The nose of a robot vacuum rests on a small trailing roller that must swivel freely. Design the piece that holds the roller and turns with it.

Datum: swivel axis and floor.

- Roller: 24 mm across, 13.8 wide, on a loose steel pin 3 x 20. Pin axis 12 above the floor, 10 behind the swivel axis.
- Owners pull roller and pin out downward by hand to remove hair, and push them back.
- Steel stem: 5 mm shank, head 6.8 across whose top sits at 26.2; the first 4.2 above the head is knurled to 5.3. It must not turn in the piece.
- A thrust washer 8 across bears on the piece at height 35, inside a recess 11.2 across.
- Otherwise the piece turns in a round well 51.8 across with its roof at 31.
- Load: 15 N, plus knocks from door thresholds met head-on.
- Hair, grit, damp floors. 50,000 a year.

Clearing hair by hand decides the pin's seat, and the seat decides the material: acetal springs back and slides well. Each cheek has a 3.05 mm bed with a 2.6 mm mouth. The front nib is a tongue 1.2 mm thick, freed by three slits, that bends aside for the pin. The rear nib is solid, because a threshold drives the roller backward against it.

Round the roller is a box with at least 0.4 mm of room on each side. Outside that, a bowl 49.6 mm across fills the well to within about 1 mm and keeps most hair out. Its underside is 6.5 mm above the floor and slopes up all round, so it rides over edges. Only the cheeks hang below that slope, with upright outer faces that start 7.5 mm above the floor; an edge that meets one sideways first swings the roller round to trail.

The stem goes in from below. Its knurl bites in a 5.22 mm bore and its shank in 4.92, so it is held at two places. The mould parts at the bowl's rim. The nibs don't strip off a plain core: steel fills the slit ahead of each tongue, so the front nib, which overhangs the bed by 0.2 mm, can't bend aside while the piece is pushed off. Each bed therefore needs a lifter in the mould that moves 3 mm inward, into the roller's room.

CAD program (FreeCAD, mm):

```python
"""Caster fork, about its swivel axis. The floor lies at z = GROUND, and the robot drives toward -x."""

import math
import FreeCAD as App
import Part
from FreeCAD import Vector

TOP = 100.5
GROUND = 25
DRAFT = 0.6
CASTER_R = 24.8
CASTER_BOTTOM = 31.5
TRAIL = 10
CASTER_ROLLER_R = 12
CASTER_ROOF = 51.2
CASTER_SEAT = 60.5
STEM_D = 5
THRUST_T = 0.5
PIN_BED, PIN_BED_Y, CATCH_T, CATCH_L, CATCH_SLIT = 3.05, 10.2, 1.2, 3.2, 1  # a sprung catch in each cheek keeps the roller's pin in its bed


def polar(radius, degrees, about=(0, 0)):
    angle = math.radians(degrees)
    return Vector(about[0] + radius * math.cos(angle), about[1] + radius * math.sin(angle), 0)


def outline(*corners):
    """A polygon; a third number rounds that corner."""
    points = [Vector(c[0], c[1], 0) for c in corners]
    bends = []
    for i, corner in enumerate(corners):
        p = points[i]
        if len(corner) > 2:
            radius = corner[2]
            u = (points[i - 1] - p).normalize()
            v = (points[(i + 1) % len(points)] - p).normalize()
            half = u.getAngle(v) / 2
            reach = radius / math.tan(half)
            middle = p + (u + v).normalize() * (radius / math.sin(half) - radius)
            bends.append((p + u * reach, middle, p + v * reach))
        else:
            bends.append((p,))
    edges = []
    for i, bend in enumerate(bends):
        edges.append(Part.LineSegment(bends[i - 1][-1], bend[0]).toShape())
        if len(bend) > 1:
            edges.append(Part.Arc(*bend).toShape())
    return Part.Face(Part.Wire(edges))


def rect(x0, x1, y0, y1, r=0):
    return outline(*[(x, y, r) if r else (x, y) for x, y in ((x0, y0), (x1, y0), (x1, y1), (x0, y1))])


def hull(*circles):
    """The outline drawn tight round circles (x, y, radius), given counter-clockwise."""
    pairs = list(zip(circles, circles[1:] + circles[:1]))
    normals = [math.degrees(math.atan2(b[1] - a[1], b[0] - a[0]) - math.acos((a[2] - b[2]) / math.dist(a[:2], b[:2]))) for a, b in pairs]
    edges = []
    for (a, b), n, after in zip(pairs, normals, normals[1:] + normals[:1]):
        sweep = (after - n) % 360
        edges.append(Part.LineSegment(polar(a[2], n, a), polar(b[2], n, b)).toShape())
        edges.append(Part.Arc(polar(b[2], n, b), polar(b[2], n + sweep / 2, b), polar(b[2], n + sweep, b)).toShape())
    return Part.Face(Part.Wire(edges))


def slot(a, b, width):
    return hull((*a, width / 2), (*b, width / 2))


def twin(*shapes):
    """Each shape and its mirror image on the other side."""
    return [s for shape in shapes for s in (shape, shape.mirror(Vector(0, 0, 0), Vector(0, 1, 0)))]


def prism(x0, x1, y0, y1, z0, z1, r=0):
    """A block from z0 to z1 that narrows by its draft on the way."""
    d = abs(z1 - z0) * math.tan(math.radians(DRAFT))
    start = rect(x0, x1, y0, y1, r).OuterWire.translated(Vector(0, 0, z0))
    end = rect(x0 + d, x1 - d, y0 + d, y1 - d, r - d if r else 0).OuterWire.translated(Vector(0, 0, z1))
    return Part.makeLoft([start, end], True, True)


def across(face, y0, y1):
    """An extrusion along y, for a sketch in x and z."""
    upright = face.rotated(Vector(0, 0, 0), Vector(1, 0, 0), 90)
    return upright.translated(Vector(0, y0, 0)).extrude(Vector(0, y1 - y0, 0))


def along(face, x0, x1):
    """The same along x, for a sketch in y and z."""
    upright = face.rotated(Vector(0, 0, 0), Vector(1, 1, 1), 120)
    return upright.translated(Vector(x0, 0, 0)).extrude(Vector(x1 - x0, 0, 0))


def turned(*profile):
    """A profile (radius, z) revolved about the z axis."""
    upright = outline(*profile).rotated(Vector(0, 0, 0), Vector(1, 0, 0), 90)
    return upright.revolve(Vector(0, 0, 0), Vector(0, 0, 1), 360)


CASTER_AXLE_Z = GROUND + CASTER_ROLLER_R


def caster_pin_seats():
    """The pin snaps up past two nibs at each end, so that a hand pulls the roller out to free it of hair."""
    z = CASTER_AXLE_Z
    way_in = outline((TRAIL - 2.3, z - 6), (TRAIL + 2.3, z - 6), (TRAIL + 1.3, z - 1.3), (TRAIL + 1.3, z), (TRAIL - 1.3, z), (TRAIL - 1.3, z - 1.3))
    bed = Part.makeCylinder(PIN_BED / 2, 2 * PIN_BED_Y, Vector(TRAIL, -PIN_BED_Y, z), Vector(0, 1, 0))
    return [across(way_in, -PIN_BED_Y, PIN_BED_Y), bed]


def caster_catch_slits():
    """They free the front nibs, which spring aside; the rear nibs are solid and take the knocks."""
    z, back, r = CASTER_AXLE_Z, TRAIL - PIN_BED / 2, CATCH_SLIT / 2
    ahead, behind, root = back - CATCH_T - r, back + r, z + CATCH_L - r
    slits = hull((ahead, z - 7, r + 0.1), (ahead, root, r)), slot((behind, z), (behind, root), CATCH_SLIT)
    beside = hull((PIN_BED_Y - r, z - 7, r + 0.1), (PIN_BED_Y - r, root, r))
    return twin(*[across(face, 0, PIN_BED_Y - r) for face in slits], along(beside, ahead, behind))


STEM_KNURL = (CASTER_ROOF + 0.4, CASTER_ROOF + 4.2)

z, r, axle = CASTER_BOTTOM, CASTER_R, CASTER_AXLE_Z
in_wall = turned((0, z + 1), (7.6, z + 1), (15.5, z + 7.8), (r - 0.9, z + 12.6), (r - 0.2, z + 15), (r - 0.2, TOP), (0, TOP))
cheek = across(outline((TRAIL - 10, axle + 6), (TRAIL - 4.5, z + 1, 2), (TRAIL + 4.5, z + 1, 2), (TRAIL + 10, axle + 6)), 0, r)

fork = turned((0, z), (8, z), (16, z + 7), (r - 0.2, z + 12, 2), (r, z + 15.5), (r - 1.7, z + 15.5), (r - 1.8, z + 13.1), (15, z + 8.5), (7.3, z + 1.8), (0, z + 1.8))

# Box round the roller, cheeks and boss
box = prism(TRAIL - 15.9, TRAIL + 14.4, -9.5, 9.5, z + 1, CASTER_ROOF + 1.8, 6.5).common(in_wall)
bearers = prism(TRAIL - 5, TRAIL + 3.5, -11.6, 11.6, z + 1, axle + 4.5).common(in_wall)
fork = fork.multiFuse([box, bearers]).removeSplitter()
cheeks = twin(prism(TRAIL - 11, TRAIL + 11, 7, 11.6, axle + 7, z).common(cheek).cut(in_wall))
fork = fork.multiFuse(cheeks).removeSplitter()
boss_r, boss_h = (STEM_D + 4.4) / 2, CASTER_SEAT - THRUST_T - (CASTER_ROOF + 1)
boss = Part.makeCone(boss_r, boss_r - boss_h * math.tan(math.radians(DRAFT)), boss_h, Vector(0, 0, CASTER_ROOF + 1))
fork = fork.fuse(boss).removeSplitter()

fork = fork.cut(prism(TRAIL - 14.1, TRAIL + 12.8, -7.5, 7.5, z - 1, CASTER_ROOF, 4.5))
# two seats, one for the stem's knurl and one for its shank
fork = fork.cut(Part.makeCylinder((STEM_D + 0.22) / 2, STEM_KNURL[1] + 0.5 - CASTER_ROOF, Vector(0, 0, CASTER_ROOF)))
fork = fork.cut(Part.makeCylinder((STEM_D - 0.08) / 2, CASTER_SEAT - CASTER_ROOF, Vector(0, 0, CASTER_ROOF)))
fork = fork.cut(caster_pin_seats() + caster_catch_slits())

result = fork.removeSplitter()
Part.show(result)
```
